A hub motor's fixed shaft has to sit at the right height over its suspension arm, and this piece sets that height.

Datum: the arm's top face, directly under the shaft. The face is 30 mm wide and level. The shaft crosses it; it is 15 mm thick with two flats 12 mm apart, and its lower flat must lie 26.5 mm above the datum. A clamp 46 mm long and 24 mm thick presses on the upper flat and stops 0.5 mm short of this piece. Its two M6 x 35 screws come down 16 mm ahead of and behind the shaft. Two more M6 x 35 screws come up on the same axes through the arm, which is 24 mm thick.

The motor reacts with up to 15 N m about the shaft. A sill shock lifts the tyre with 800 N, 64 mm outboard of the arm's middle. Two per robot, 4,000 a year.

This is a spacer that also holds threads, so it is a slice of 50 x 30 mm flat bar in 6061-T6, sawn 26.5 mm high, drilled, tumbled and anodised. The bar's 30 mm side matches the arm, and 50 mm gives the 46 mm clamp 2 mm to spare at each end.

One M6 thread on each axis goes right through and serves both screws. From below, 35 − 24 = 11 mm enters; from above, 35 − 24.5 = 10.5 mm. That leaves 5 mm between their tips, and each holds in more than one and a half diameters of aluminium.

The shock tips the block about its inner edge, 64 + 15 = 79 mm from the tyre. The screws stand 15 mm from that edge, so the pair carries 800 × 79 / 15 = 4.2 kN, or 2.1 kN each, which a tightened M6 takes. The flat top carries the shaft over the full 30 mm.

The part in build123d (millimetres):

```python
"""Axle block. It carries the hub motor's lower flat, and is tapped through for the screws of arm and cap."""

from build123d import *

SIDES = (1, -1)  # left, right
WHEEL_D = 165
AXLE_FLATS = 12
SWING_W = 30
SWING_H = 24
PIVOT_Z = 38
SWING_Z = PIVOT_Z - SWING_H / 2  # the arm's underside
SWING_TOP = SWING_Z + SWING_H
CAP_W = 46
CAP_SCREW = 16
CAP_Z = (WHEEL_D - AXLE_FLATS) / 2  # the axle's lower flat


def grid(x, y, along, across):
    """The corners of a rectangle round x, y; two places if it has no length."""
    return sorted({(x + a * along / 2, y + b * across / 2) for a in SIDES for b in SIDES})


def holes(*patterns):
    """A sketch of round holes from (diameter, places) pairs."""
    with BuildSketch() as sketch:
        for d, places in patterns:
            with Locations(*places):
                Circle(d / 2)
    return sketch.sketch


with BuildPart() as block:
    with BuildSketch():
        RectangleRounded(CAP_W + 4, SWING_W, 1)
        add(holes((6, grid(0, 0, 2 * CAP_SCREW, 0))), mode=Mode.SUBTRACT)
    extrude(amount=CAP_Z - SWING_TOP)

result = block.part
```
